- A quadcopter's main deck: it clamps four folding arms from above and carries the electronics. 10,000 a year.
- Datum: centreline x = 0, nose toward −y; points in ± pairs.
- Standoffs, M3: (13, −125), (15.25, −77), (15.25, −1.5), (12, 89).
- Pivot nuts with a knurled shank 4.7 × 2.2 mm, for a 4.2 mm hole: (31.36, −80.57), (32.22, 15.47).
- Stop dowels Ø3 rise 1.1 mm above the underside and need side support: (24.83, −69.70), (28.97, 7.62).
- M3 squares of 30.5 mm centred at y −40.5 (flight boards) and y 55 (transmitter). Spare squares of 30.5, 25.5 and 20 mm at y 36.25.
- Cable ties 2.5 mm wide pass at x ±7, y −60.5, −15.5 and 15.
- Load: 28 N up at each motor, 107.5 mm (front) and 144 mm (rear) along the arm from the standoffs at y −77 and −1.5. Front arms point 12.5° ahead of square, rear ones 45° behind.
- −20 to 45 °C.

Live boards stand on this plate, so it is an insulator: 2.5 mm phenolic laminate, milled to outline.

Front and rear arms load it almost equally. The plate reaches 32.5 mm along each rear arm, so an arm levering on that edge presses with 28 × 144 / 32.5 = 124 N. Bending at the pivot, 8.5 mm inboard, is 124 × 8.5 / 19 mm³ = 55 MPa. Along each front arm it reaches 24 mm, 7.5 mm beyond the pivot: 28 × 107.5 / 24 = 125 N, and 125 × 7.5 / 16.7 mm³ = 56 MPa. That is a large share of what the laminate bears, so I want a load test, on front and rear arms alike.

The pivot holes are reamed to 4.2 mm for the nuts' knurls to cut into. The dowels enter blind seats, Ø3.1 × 1.3 mm, in the underside. They are supported at both ends this way, and the deck above stays closed.

The plate is 222 mm long, from just ahead of the nose standoffs to just behind the tail ones, and 37 mm wide behind the arms, with a notch in the nose. Tie holes are 3.5 mm.

The model, in CadQuery:

```python
"""Middle plate."""

import math
import cadquery as cq

SIDES = (1, -1)  # left, right
M3_CLEAR = 3.2
PRESS_NUT_HOLE = 4.2
DOWEL_D = 3
DOWEL_SEAT_D, DOWEL_SEAT_DEPTH = 3.1, 1.3  # a blind seat in the underside bears the stop dowel's upper end
TIE_HOLE = 3.5
PLATE_T = 2.5
NOSE_POST, TAIL_POST = (13, -125), (12, 89)
STACK_PITCH, STACK_Y = 30.5, -40.5  # standard 30.5 mm flight stack
VTX_Y = 55
SPARE_Y, SPARE_SQUARES = 36.25, ((30.5, M3_CLEAR), (25.5, 2.2), (20, 2.2))  # standard 30.5, 25.5 and 20 mm patterns


class Arm:
    def __init__(self, root, angle, pivot, fold):
        self.root, self.angle, self.pivot, self.fold = root, angle, pivot, fold


FRONT = Arm(root=(15.25, -77), angle=-12.5, pivot=16.5, fold=87)
REAR = Arm(root=(15.25, -1.5), angle=45, pivot=24, fold=45)
ARM_ROOT_W = 15.4
STOP_ACROSS = (ARM_ROOT_W + DOWEL_D) / 2  # open and folded, the front arm's rear edge meets its dowel
STOP_R = 8.5


def turned(x, y, angle):
    a = math.radians(angle)
    return x * math.cos(a) - y * math.sin(a), x * math.sin(a) + y * math.cos(a)


def on_arm(arm, along, across):
    """A point of the open left arm, in the frame's plan."""
    x, y = turned(along, across, arm.angle)
    return arm.root[0] + x, arm.root[1] + y


def both_sides(points):
    return [(side * x, y) for x, y in points for side in SIDES]


def square(pitch, y=0):
    return both_sides([(pitch / 2, y - pitch / 2), (pitch / 2, y + pitch / 2)])


LOCKS = both_sides([FRONT.root, REAR.root])
END_POSTS = both_sides([NOSE_POST, TAIL_POST])
PIVOTS = both_sides([on_arm(arm, arm.pivot, 0) for arm in (FRONT, REAR)])
STOP_PLACES = {FRONT: (-STOP_ACROSS * math.tan(math.radians(FRONT.fold / 2)), STOP_ACROSS), REAR: turned(-STOP_R, 0, REAR.fold / 2)}  # about the pivot
STOPS = both_sides([on_arm(arm, arm.pivot + along, across) for arm, (along, across) in STOP_PLACES.items()])
STACK = square(STACK_PITCH, STACK_Y)
VTX_HOLES = square(STACK_PITCH, VTX_Y)
WAIST = [(*on_arm(FRONT, 24, -8.2), 1.5), (*on_arm(FRONT, 24, 7.7), 1.5), (21, -57, 6), (21, -8, 10)]
MIDDLE_EDGE = [(9, -117, 8), (9, -129, 3.5), (17, -129, 4), (17, -85.8, 2), *WAIST, (*on_arm(REAR, 32.5, -8.7), 5), (*on_arm(REAR, 32.5, 6), 4),
               (18.5, 25, 5), (18.5, 81, 5), (15, 93, 3)]
TAIL_TIES, TIE_SPAN = [(0, STACK_Y - 20), (0, STACK_Y + 25)], 14  # a tie holds six motor tails to the middle plate, between folds and solder joints
CAPACITOR_TIE_Y = 15


def mirrored(half):
    return half + [(-x, *rest) for x, *rest in reversed(half)]


def drills(diameter, depth, places):
    return cq.Workplane("XY").pushPoints(places).circle(diameter / 2).extrude(depth)


def plate(corners, thickness, holes):
    """A flat piece from its (x, y, radius) corners and its holes as {diameter: places}."""
    part = cq.Workplane("XY").polyline([corner[:2] for corner in corners]).close().extrude(thickness)
    for x, y, radius in corners:
        part = part.edges(cq.selectors.NearestToPointSelector((x, y, thickness / 2))).fillet(radius)
    for diameter, places in holes.items():
        part = part.cut(drills(diameter, thickness, places))
    return part


MIDDLE_HOLES = {M3_CLEAR: LOCKS + END_POSTS + STACK + VTX_HOLES, PRESS_NUT_HOLE: PIVOTS,
                TIE_HOLE: both_sides([(TIE_SPAN / 2, y) for _, y in (*TAIL_TIES, (0, CAPACITOR_TIE_Y))])}
for pitch, hole in SPARE_SQUARES:
    MIDDLE_HOLES[hole] = MIDDLE_HOLES.get(hole, []) + square(pitch, SPARE_Y)

middle = plate(mirrored(MIDDLE_EDGE), PLATE_T, MIDDLE_HOLES)
middle = middle.cut(drills(DOWEL_SEAT_D, DOWEL_SEAT_DEPTH, STOPS))

result = middle
```
